This box carries a painting robot, 41 kg in all, and encloses its connections, airtight at 2.2 kPa, in solvent vapour. 300 a year.

Datum: waist axis at the top face; x forward, y left, z up (mm).

- Base, on top: M10 at x −137 and 85, y ±79; 6 mm dowels at (82, 40), (−151, −40); opening x −136 to 56, y ±58.
- Side plates: 178 × 101, centred on x −30, z −62.5; six M4 each.
- Rear plate: 116 × 116 at x −182, centred on z −61; six M4.
- Chassis, hung from above on two lugs in the top opening, seats at z −1: M4 at (−63, 48), (22, 48).
- Relief valve: under a 12.3 hole at (−172, 33).
- Hose bracket, left: M5 at x 83, z −45 and −85.
- Earth wire: M4, at the rear.
- Plinth: 320 × 300.

The arm is lifted by this box. A waist stop hit twists it by 1.2 kN m.

One hollow piece has to join a plinth, a robot base and three removable plates without leaking. A welded box would need long airtight seams and thick pads for the threads. At 300 a year a sand casting in A356, with one core, forms walls and bosses together; the seats are then milled on five sides.

The stop's 1.2 kN m puts about 1,200/0.55 = 2.2 kN of slip on each base screw, which the friction of an M10 clamped at 25 kN can hold. Their threads are 21 mm deep in bosses and blind, so no air escapes. The plates' threads are blind too.

Each plate bears on bare metal, which earths it, round a recess 1 mm deep that sets the gasket's squeeze. Anchor flanges 14 mm thick widen the foot to 256 mm, with holes for M10 at 230 × 232 mm. Four M8 threads in them take eyebolts. Ribs inside feed metal to the heavy places as they freeze.

CAD program (CadQuery, mm):

```python
"""Connection box."""

import math
import cadquery as cq

WALL = 6  # cast housings
STOCK = 2.5  # left on cast faces that are machined
SKIM = 1.5  # left on cast floors that are only spot-faced
DRAFT = 1.5  # cast walls lean from the middle plane
PRINT = 22  # length of a core print
FEED = 14  # ribs inside a casting, through which its heavy places draw metal as they freeze
GASKET_GAP = 1
SCREW_EDGE, REBATE, LAP = 5, 8, 13  # from a flat cover's edge to its screws, to the rebate that takes its gasket, and to the opening
PITCH = {2.5: 0.45, 3: 0.5, 4: 0.7, 5: 0.8, 6: 1, 8: 1.25, 10: 1.5}
CLEAR = {3: 3.4, 4: 4.5, 5: 5.5, 6: 6.6, 8: 9, 10: 11}
FRONT, REAR, LEFT, RIGHT, UP, DOWN = (1, 0, 0), (-1, 0, 0), (0, 1, 0), (0, -1, 0), (0, 0, 1), (0, 0, -1)


class Holes:
    """Like holes: their mouths, the way that they open, and "drill", "tap", "blind" (tapped), "ream" or "sink" (flat-bottomed)."""

    def __init__(self, at, way, d, depth, kind="drill"):
        self.at, self.way, self.d, self.depth, self.kind = at, way, d, depth, kind


class Pad:
    """A milled flat: its middle, the way that it faces, its sizes and the radius of its corners."""

    def __init__(self, at, way, length, width, corner=7):
        self.at, self.way, self.length, self.width, self.corner = at, way, length, width, corner


def facing(at, way):
    """The plane through at that looks along way."""
    return cq.Plane(at, (0, 1, 0) if abs(cq.Vector(way).x) > 0.01 else (1, 0, 0), way)


def across(points, y):
    """Points (x, z) of a side view, at y."""
    return [(x, y, z) for x, z in points]


def grid(xs, ys, zs):
    return [(x, y, z) for x in xs for y in ys for z in zs]


def rounded_box(plane, limits, r):
    """A rectangle with round corners, drawn on a plane."""
    x0, x1, y0, y1 = limits
    return (
        cq.Workplane(plane)
        .moveTo(x0 + r, y0)
        .lineTo(x1 - r, y0)
        .tangentArcPoint((r, r))
        .lineTo(x1, y1 - r)
        .tangentArcPoint((-r, r))
        .lineTo(x0 + r, y1)
        .tangentArcPoint((-r, -r))
        .lineTo(x0, y0 + r)
        .tangentArcPoint((r, -r))
        .close()
    )


def halves(size):
    return -size / 2, size / 2


def rebate(at, way, limits):
    """The recess for the gasket of a flat cover whose middle lies at at. The cover itself bears on bare metal, which earths it."""
    x0, x1, y0, y1 = limits
    return Pad((cq.Vector(at) - cq.Vector(way) * GASKET_GAP).toTuple(), way, x1 - x0 - 2 * REBATE, y1 - y0 - 2 * REBATE)


BOX_H = 130
BOX_X, BOX_HALF, BOX_TOP, BOX_SIDE = (-168, 106), 94, 10, 8.5
BOX_FOOT_HALF, BOX_FOOT = 128, 14  # anchor flange
BOX_NOSE_X, BOX_NOSE_HALF, BOX_NOSE_Z = -182, 58, -120  # the rear boss that carries the connector plate
PANEL_X, PANEL_Z = (-119, 59), (-113, -12)
PANEL_Y = BOX_HALF - SKIM
PANEL_MIDDLE = (sum(PANEL_X) / 2, sum(PANEL_Z) / 2)
PANEL_SIZE = (PANEL_X[1] - PANEL_X[0], PANEL_Z[1] - PANEL_Z[0])
PANEL_SCREWS = [(x, z) for x in (PANEL_X[0] + SCREW_EDGE, PANEL_MIDDLE[0], PANEL_X[1] - SCREW_EDGE) for z in (PANEL_Z[0] + SCREW_EDGE, PANEL_Z[1] - SCREW_EDGE)]
REAR_Y, REAR_Z = halves(2 * BOX_NOSE_HALF), (BOX_NOSE_Z + 1, -3)  # the connector plate
REAR_SCREWS = [(y, z) for y in halves(2 * (BOX_NOSE_HALF - SCREW_EDGE)) for z in (REAR_Z[0] + 8, sum(REAR_Z) / 2, REAR_Z[1] - 8)]
HOSE_BRACKET_X, HOSE_BRACKET_Z = (68, 145), (-101, -23)  # on the left wall, reaching past the front
HOSE_BRACKET_SCREWS = [(83, -45), (83, -85)]
EARTH_PORT = (-170, -36, -25)  # on an ear in the rear opening
PORT_PLAY = 0.3  # of a fitting in its plain hole
CHASSIS_SCREWS = [(-63, 48), (22, 48)]
FLOOR_WINDOW = (-136, 56, -58, 58, 20)  # from the box into the base
FLOOR_GASKET = 10  # its width
FOOT_BOLTS = [(x, y) for x in (-137, 85) for y in (-79, 79)]
FOOT_DOWELS = [(82, 40), (-151, -40)]
DOWEL = (6, 14)
VENT_AT = (-172, 33)
VENT_THREAD = (12, 1, 26)
VALVE_Z = REAR_Z[1] - LAP
VALVE_NECK = (16, 10)
BOX_PANEL_PADS = [Pad((PANEL_MIDDLE[0], way[1] * PANEL_Y, PANEL_MIDDLE[1]), way, PANEL_SIZE[0] + 2, PANEL_SIZE[1] + 2) for way in (RIGHT, LEFT)]
BOX_PANEL_REBATES = [rebate(pad.at, pad.way, PANEL_X + PANEL_Z) for pad in BOX_PANEL_PADS]
BOX_PANEL_TAPS = [Holes(across(PANEL_SCREWS, way[1] * PANEL_Y), way, 4, 9, "blind") for way in (RIGHT, LEFT)]
BOX_BRACKET_PAD = Pad((HOSE_BRACKET_X[0] + 26, PANEL_Y, sum(HOSE_BRACKET_Z) / 2), LEFT, 54, HOSE_BRACKET_Z[1] - HOSE_BRACKET_Z[0] + 2)
BOX_BRACKET_TAPS = Holes(across(HOSE_BRACKET_SCREWS, PANEL_Y), LEFT, 5, 9, "blind")
BOX_GASKET_PAD = Pad((sum(FLOOR_WINDOW[:2]) / 2, 0, -GASKET_GAP), UP, FLOOR_WINDOW[1] - FLOOR_WINDOW[0] + 2 * FLOOR_GASKET + 1, 2 * (FLOOR_WINDOW[3] + FLOOR_GASKET) + 1, FLOOR_WINDOW[4] + FLOOR_GASKET)
BOX_FOOT_TAPS = Holes([(*p, 0) for p in FOOT_BOLTS], UP, 10, 21, "blind")
BOX_DOWEL_HOLES = Holes([(*p, 0) for p in FOOT_DOWELS], UP, DOWEL[0], DOWEL[1] / 2, "ream")
BOX_VENT_HOLE = Holes([(*VENT_AT, 0)], UP, VENT_THREAD[0] + PORT_PLAY, -VALVE_Z)
BOX_VALVE_PAD = Pad((VENT_AT[0] + 12, VENT_AT[1], VALVE_Z - 5), REAR, VALVE_NECK[0] + 7, 10, 3.4)  # milled from the rear: its upper wall is the valve's seat
BOX_CHASSIS_TAPS = Holes([(*p, -GASKET_GAP) for p in CHASSIS_SCREWS], UP, 4, BOX_TOP + 1, "tap")
BOX_REAR_REBATE = rebate((BOX_NOSE_X, 0, sum(REAR_Z) / 2), REAR, REAR_Y + REAR_Z)
BOX_REAR_TAPS = Holes([(BOX_NOSE_X, *p) for p in REAR_SCREWS], REAR, 4, 9, "blind")
BOX_EARTH_SEAT = Holes([(EARTH_PORT[0], EARTH_PORT[1] + 3, EARTH_PORT[2] - 3)], REAR, 20, 0, "sink")
BOX_EARTH_TAP = Holes([EARTH_PORT], REAR, 4, 8, "blind")
BOX_ANCHOR_HOLES = Holes(grid((BOX_X[0] + 22, BOX_X[1] - 22), (12 - BOX_FOOT_HALF, BOX_FOOT_HALF - 12), [-BOX_H]), DOWN, CLEAR[10], BOX_FOOT + 2)
BOX_EYE_SEATS = Holes(grid((-100, 50), (13 - BOX_FOOT_HALF, BOX_FOOT_HALF - 13), [BOX_FOOT - BOX_H - 1]), UP, 21, 0, "sink")
BOX_EYE_TAPS = Holes([(x, y, -BOX_H) for x, y, _ in BOX_EYE_SEATS.at], DOWN, 8, BOX_FOOT + 1, "tap")


def turned(points):
    """The solid that a profile (r, z) sweeps about z."""
    return cq.Workplane("XZ").polyline(points).close().revolve(360, (0, 0, 0), (0, 1, 0)).val()


def slab(limits, r, half, edge=0, inset=0.0, level=None):
    """A side view made half wide to each side, drafted from the parting y = 0; it has its stated size at y = level."""
    grown = (half if level is None else level) * math.tan(math.radians(DRAFT)) - inset
    x0, x1, z0, z1 = limits
    side = rounded_box("XZ", (x0 - grown, x1 + grown, z0 - grown, z1 + grown), r + grown).extrude(half, taper=DRAFT)
    if edge:
        side = side.faces("<Y").edges().fillet(edge)
    return side.mirror("XZ", union=True)


def boss(at, way, r, height, edge=2):
    """A drafted round boss."""
    solid = cq.Workplane("XY").circle(r).extrude(height, taper=3)
    if edge:
        solid = solid.faces(">Z").edges().fillet(edge)
    return solid.val().moved(cq.Location(facing(at, way)))


def feed_rib(start, end, y):
    """A rib between two points (x, z) of a side view, and between two limits across the link."""
    middle = ((start[0] + end[0]) / 2, y[1], (start[1] + end[1]) / 2)
    angle = math.degrees(math.atan2(end[1] - start[1], end[0] - start[0]))
    return cq.Workplane("XZ", origin=middle).slot2D(math.dist(start, end) + FEED, FEED, angle).extrude(y[1] - y[0]).val()


def backing(*patterns):
    """Bosses that keep blind threads from breaking through a wall."""
    return [
        boss(cq.Vector(at) - cq.Vector(holes.way) * 2, cq.Vector(holes.way) * -1, holes.d + 1.5, holes.depth + 3 * PITCH[holes.d] + 1)
        for holes in patterns
        for at in holes.at
    ]


def cut_all(body, solids):
    return body.cut(cq.Workplane("XY").newObject(solids))


def drill(body, *patterns):
    """Drills, taps, reams or sinks each pattern. Threads stand at their major diameter."""
    cuts = []
    for holes in patterns:
        r, depth = holes.d / 2, holes.depth
        if holes.kind in ("blind", "ream"):
            pitch = PITCH[holes.d]
            core, floor = (r - pitch / 2, depth + 3 * pitch) if holes.kind == "blind" else (r - 0.1, depth + 0.6)
            points = [(r, 0), (r, -depth), (core, -depth), (core, -floor), (0, -floor - core * math.tan(math.radians(20)))]
        elif holes.kind == "sink":
            points = [(r, 2 * STOCK), (r, -depth), (0, -depth)]
        else:
            points = [(r, 0), (r, -depth - STOCK), (0, -depth - STOCK)]
        tool = turned([(0, points[0][1]), *points])
        cuts += [tool.moved(cq.Location(facing(at, holes.way))) for at in holes.at]
    return cut_all(body, cuts)


def mill_flat(body, *pads, above=2 * STOCK):
    for pad in pads:
        limits = halves(pad.length) + halves(pad.width)
        body = body.cut(rounded_box(facing(pad.at, pad.way), limits, pad.corner).extrude(above))
    return body


box_skin = (
    slab((*BOX_X, -BOX_H - 10, 10), 9, BOX_HALF, 4)
    .union(slab((BOX_X[0] + 6, BOX_X[1] - 6, -BOX_H - 10, BOX_FOOT - BOX_H), 5, BOX_FOOT_HALF, 3))
    .union(slab((BOX_NOSE_X - 12, BOX_X[0] + 20, BOX_NOSE_Z, 12), 6, BOX_NOSE_HALF))
    .intersect(slab((BOX_NOSE_X - 1.5, BOX_X[1] + 20, -BOX_H - 2, 1.5), 1, BOX_FOOT_HALF + 2, level=BOX_HALF))
)

box_cores = slab((*BOX_X, -BOX_H, WALL - BOX_TOP - 2), 14, BOX_HALF - BOX_SIDE, 5, WALL)
box_cores = cut_all(box_cores, [boss((x, y * 1.02, 0), DOWN, 14, 31, 4) for x, y in FOOT_BOLTS] + backing(*BOX_PANEL_TAPS, BOX_BRACKET_TAPS))
# across the floor, from the gate to both anchor flanges
box_cores = cut_all(box_cores, [feed_rib(*((PANEL_MIDDLE[0] + x, FEED / 2 - BOX_H - 3) for x in halves(FEED)), halves(2 * BOX_HALF))])
# from the roof to the hose bracket's screws
box_cores = cut_all(box_cores, [feed_rib((HOSE_BRACKET_SCREWS[0][0], -BOX_TOP), HOSE_BRACKET_SCREWS[1], (BOX_HALF - FEED - 1, BOX_HALF))])
# from the floor to the panels' lower screws
box_cores = cut_all(
    box_cores,
    [feed_rib((x, z - 2), (x, FEED / 2 - BOX_H), sorted((s * (BOX_HALF - FEED + 1), s * BOX_HALF))) for x, z in PANEL_SCREWS[::2] for s in (-1, 1)],
)
box_cores = box_cores.union(
    slab((PANEL_X[0] + LAP, PANEL_X[1] - LAP, PANEL_Z[0] + LAP, PANEL_Z[1] - LAP), 10, BOX_HALF + PRINT, level=BOX_HALF)
)
box_cores = box_cores.union(
    rounded_box(facing((0, 0, -BOX_TOP - 5), UP), FLOOR_WINDOW[:4], FLOOR_WINDOW[4]).extrude(BOX_TOP + 5 + PRINT)
)
for x, y in CHASSIS_SCREWS:
    box_cores = box_cores.cut(
        cq.Workplane("XY", origin=(0, 0, -BOX_TOP - 2))
        .polyline([(x, y), (x + 8, 70), (x - 8, 70)])
        .close()
        .offset2D(7)
        .extrude(BOX_TOP + 2 + PRINT)
    )
box_cores = box_cores.union(
    slab((BOX_NOSE_X - PRINT, BOX_X[0] + 25, REAR_Z[0] + LAP, REAR_Z[1] - LAP), 9, BOX_NOSE_HALF - LAP, 7, level=0)
)
box_cores = cut_all(
    box_cores,
    [
        boss(cq.Vector(EARTH_PORT) + cq.Vector(REAR) * SKIM, FRONT, 12, 16),
        boss((*VENT_AT, VALVE_Z + 4), DOWN, VALVE_NECK[0] / 2 + 0.5, 4 + STOCK, 0),
    ],
)

# the casting, faced off at its top, its foot and its rear
box = box_skin.cut(box_cores).intersect(
    cq.Workplane("XY").box(400, 300, BOX_H, centered=(False, True, False)).translate((BOX_NOSE_X, 0, -BOX_H))
)
box = mill_flat(box, BOX_GASKET_PAD, *BOX_PANEL_PADS, *BOX_PANEL_REBATES, BOX_BRACKET_PAD, BOX_REAR_REBATE)
box = mill_flat(box, BOX_VALVE_PAD, above=BOX_VALVE_PAD.at[0] - BOX_NOSE_X)
box = drill(box, BOX_FOOT_TAPS, BOX_DOWEL_HOLES, BOX_VENT_HOLE, BOX_CHASSIS_TAPS, BOX_REAR_TAPS, BOX_ANCHOR_HOLES, *BOX_PANEL_TAPS)
box = drill(box, BOX_BRACKET_TAPS, BOX_EARTH_SEAT, BOX_EARTH_TAP, BOX_EYE_SEATS, BOX_EYE_TAPS)

result = box
```
